Two pallets of a laser cutter are each pulled by a pair of 12B roller chains, and this part joins a pallet's steel side, 80 mm high, to the chain whose middle runs 17 mm out from it; if a pallet jams, two of these share the drive's peak of 4200 N. The chain has a pitch of 19.05 mm, rollers of 12.07 mm, 11.68 mm between its inner plates, plates 16.1 mm high and pins 22.7 mm long, and it stays closed and taut while the part is fitted from above. Relative to the chain's centre line, one pallet's underside lies 5.4 mm below and the other's top 5.4 mm above, a guide carries the rollers from 6 mm below, and a guard passes 28 mm above; the same part must suit both pallets, 480 a year.

The chain cannot be opened for this part, so three teeth drop between its rollers from above. Each is 6 mm thick in a gap of 19.05 - 12.07 = 6.98 mm, and 10 mm wide between the inner plates. The tips reach 3.5 mm below the centre line and stay 2.5 mm above the guide.

In a jam one dog takes 2100 N. If an end tooth carries it all, its rounded root sees 2100 x 5 / (10 x 7² / 6), about 130 MPa. S355 has ample reserve and welds well.

Between the pallet and the chain's pins there are only 17 - 11.35 = 5.65 mm, so the leg is 4 mm thick. It runs from 35 mm below the centre line to 20 mm above. That laps one pallet's side by 25 mm and the other's by 40 mm, so one shape serves both. It is milled from 25 mm flat bar in two set-ups: from below for the 8 mm gap between leg and teeth, and from the outer face for the slots between the teeth.

The part in CadQuery (millimetres):

```python
"""Chain dog."""

import cadquery as cq

PALLET_W = 1750
PITCH = 19.05
CHAIN_Y = 892
DOG_Z, DOG_LEG, DOG_TOOTH, DOG_REACH = (-35, 20), 4, (6, 10), (-3.5, 10)  # from the chain's middle; a tooth's section and its span

y, (low, top), (tip, root) = PALLET_W / 2, DOG_Z, DOG_REACH
y0, y1 = CHAIN_Y - DOG_TOOTH[1] / 2, CHAIN_Y + DOG_TOOTH[1] / 2

# three teeth stand between the chain's rollers; it is tacked on with them in the taut chain
dog = (
    cq.Workplane("YZ")
    .polyline([(y, low), (y + DOG_LEG, low), (y + DOG_LEG, root), (y0, root), (y0, tip), (y1, tip), (y1, top), (y, top)])
    .close()
    .extrude(PITCH + DOG_TOOTH[0] / 2, both=True)
)
slots = (
    cq.Workplane("XZ", origin=(0, y1, tip))
    .rarray(PITCH, 1, 2, 1)
    .slot2D(2 * (root - 2 - tip), PITCH - DOG_TOOTH[0], 90)
    .extrude(DOG_TOOTH[1])
)

result = dog.cut(slots)
```
